Each motor of a large drone has a speed controller on its arm, in the propeller's downwash. This piece houses the board and gets rid of its heat. Datum: centre of the saddle's flat top, x along the arm.

- Board 88 x 30 x 1.6 mm. The thermal pad on its back ends 11.5 mm up. Four M2.5 x 6 screws at x ±40.5, y ±11.5 come from below through board and 0.5 mm pad.
- Three leads leave at each end, within 16 mm of width and up to 9.4 mm high.
- The saddle has tabs 1 mm high and 19.4 mm wide that reach x ±47.5. Behind them, stops 24 mm wide end at x ±44.7.
- Two 4.6 mm cable ties at x ±35 hold everything on the arm.
- The current is 17 A in hover and 52 A at peak.
- Rain; the inside is filled with potting compound.
- 300 a year.

Heat decides the material: the board's back presses on the case, so the case is the heat sink. It is milled from 6061-T6 in two set-ups, hollowed from below and finned from above. At 300 a year that avoids a casting die.

The case is 95 x 37 mm with 2.5 mm side walls. Over the board the roof is only 1.5 mm thick. It carries 70 square pins, 2.9 mm wide and 4.5 mm high, which cool whichever way the air crosses them. Their sides add 70 x 4 x 2.9 x 4.5 = 3,650 mm² to a field of 2,090 mm².

Solid lands at both ends stand 16 mm high. They give the screws 4.5 mm of thread, of which 3.9 mm is used. They also carry 6 mm grooves that keep the ties in place. A mouth 20 mm wide and 10.5 mm high at each end passes the leads and fits over the saddle's tabs.

The part in CadQuery (millimetres):

```python
"""Controller case."""

import cadquery as cq

ESC_L = 95
ESC_W = 37
ESC_BODY = 13
ESC_H = 17.5
ESC_WALL, ESC_ROOM, ESC_ROUND, ESC_MOUTH_W, ESC_MOUTH_H = 2.5, 11.5, 3.5, 20, 10.5
FIN, FIN_GAP, FIN_ROWS, FIN_COLUMNS = 2.9, 2.5, 7, 10
ESC_LAND, ESC_TIE_X, ESC_TIE_GROOVE, ESC_TIE_Z = 16, 35, 6, 14
ESC_SCREWS = [(x, y) for x in (-40.5, 40.5) for y in (-11.5, 11.5)]
LOW = (True, True, False)
FIN_FIELD = FIN_COLUMNS * (FIN + FIN_GAP) + FIN_GAP

field = cq.Workplane("XY", origin=(0, 0, ESC_BODY)).box(FIN_FIELD, ESC_W, ESC_H, centered=LOW)
fins = (
    cq.Workplane("XY", origin=(0, 0, ESC_BODY))
    .rarray(FIN + FIN_GAP, FIN + FIN_GAP, FIN_COLUMNS, FIN_ROWS)
    .rect(FIN, FIN)
    .extrude(ESC_H - ESC_BODY)
)
tie_grooves = (
    cq.Workplane("XY", origin=(0, 0, ESC_TIE_Z))
    .pushPoints([(s * ESC_TIE_X, 0) for s in (1, -1)])
    .rect(ESC_TIE_GROOVE, ESC_W)
    .extrude(5)
)
room = (
    cq.Workplane("XY")
    .box(ESC_L - 2 * ESC_WALL, ESC_W - 2 * ESC_WALL, ESC_ROOM, centered=LOW)
    .edges("|Z")
    .fillet(ESC_ROUND)
)
mouth = cq.Workplane("XY").box(ESC_L, ESC_MOUTH_W, ESC_MOUTH_H, centered=LOW)
screws = cq.Workplane("XY").pushPoints(ESC_SCREWS).circle(2.5 / 2).extrude(ESC_H)

case = (
    cq.Workplane("XY")
    .box(ESC_L, ESC_W, ESC_LAND, centered=LOW)
    .edges("|Z")
    .fillet(ESC_ROUND)
    .cut(field)
    .union(fins)
    .cut(tie_grooves)
    .cut(room)
    .cut(mouth)
    .cut(screws)
)

result = case
```
